- Carries one levelling foot under the welded steel base of a robot station.
- The foot's stud is M16 and runs from 35 to 100 mm above the floor. It is turned to set the height, then locked by a nut 14.8 high on top of this part.
- The deck's underside is 108 mm above the floor.
- Two upright steel walls meet at a right angle beside the stud, each 45 mm from its axis. Some corners are left-handed, some right-handed.
- Load: up to 5 kN upward, the whole station with its carton in a lift, taken as if on one foot.
- Six per station, 1,200 a year.

A square with its thread in the middle fits left and right corners alike, either way up, so one part does for all six places. The 45 mm to each wall makes it 90 x 90.

It is S235, which welds to the base's walls, and is laser cut from 20 mm plate. If only one edge carried the load, the bending there would be 5,000 x 45 / (90 x 20² / 6) = 38 MPa, which is low for this steel. The same 20 mm gives the M16 stud a thread 1.25 diameters long, so no nut has to be welded on. The thread goes right through and is made in a jig. The pad is coated with the welded base, with the thread masked.

The part in CadQuery (millimetres):

```python
"""Foot pad. z = 0 is its underside, 56 mm above the floor; the stud's axis is x = y = 0."""

import cadquery as cq

PAD = 90
PAD_T = 20

result = (
    cq.Workplane("XY")
    .box(PAD, PAD, PAD_T, centered=(True, True, False))
    .faces(">Z")
    .workplane()
    .hole(16)  # M16 thread right through
)
```
